- Job: one pole of the charging port on the tail of a small indoor robot, which backs up to a dock until a sprung pin of the dock presses on it.
- Carries 2 A at 19 V, several dockings a day for years, in dry rooms.
- The robot may arrive up to 5 mm off the pin's centre in any direction.
- Datum: outer face of the robot's plastic wall. The wall is 2.5 thick and has a 4.2 hole.
- Behind the wall come an M4 nut (3.2), a ring terminal (0.8) and a second M4 nut (3.2).
- The other pole is 48 away, centre to centre.
- 6,000 a year.

A pin that lands up to 5 mm off centre needs a flat target more than 10 across. I make the head 14 in diameter with a 1 mm chamfer, which leaves a flat of 12 and no sharp edge for the pin to catch on. Two such heads at 48 still have 34 between them. The head is 2 thick.

The stack behind the head is 2.5 + 3.2 + 0.8 + 3.2 = 9.7, so an M4 stud of 11 shows 1.3 beyond the last nut. Under the head the stud is relieved to 3 over a length of 1.5. The thread can run out there and the head seats flat. The relief stays inside the wall's 2.5, so the first nut has full thread.

Free-cutting brass conducts well and turns quickly from bar, thread included. Bare brass would tarnish where the pin touches, so the piece is nickel-plated.

The model, in build123d:

```python
"""Charge contact."""

from build123d import *

CONTACT_D = 14
CONTACT_T = 2
CONTACT_STUD_L = 11


def outline(points, radius=0):
    """A flat face through the points, with rounded corners."""
    points = [Vector(*p) for p in points]
    clockwise = sum(a.cross(b).Z for a, b in zip(points, points[1:] + points[:1])) < 0
    face = Face(Wire.make_polygon(points[::-1] if clockwise else points))
    return face.fillet_2d(radius, face.vertices()) if radius else face


def lathe(points, at=Plane.XY):
    """A solid of revolution about z through (radius, z) points."""
    return at * Solid.revolve(outline([(r, 0, z) for r, z in points]), 360, Axis.Z)


r, top, tip = CONTACT_D / 2, CONTACT_T, -CONTACT_STUD_L
with BuildPart() as contact:
    add(lathe([(0, top), (r - 1, top), (r, top - 1), (r, 0), (1.5, 0), (1.5, -1.5), (2, -1.5), (2, tip + 0.5), (1.5, tip), (0, tip)]))

result = contact.part
```
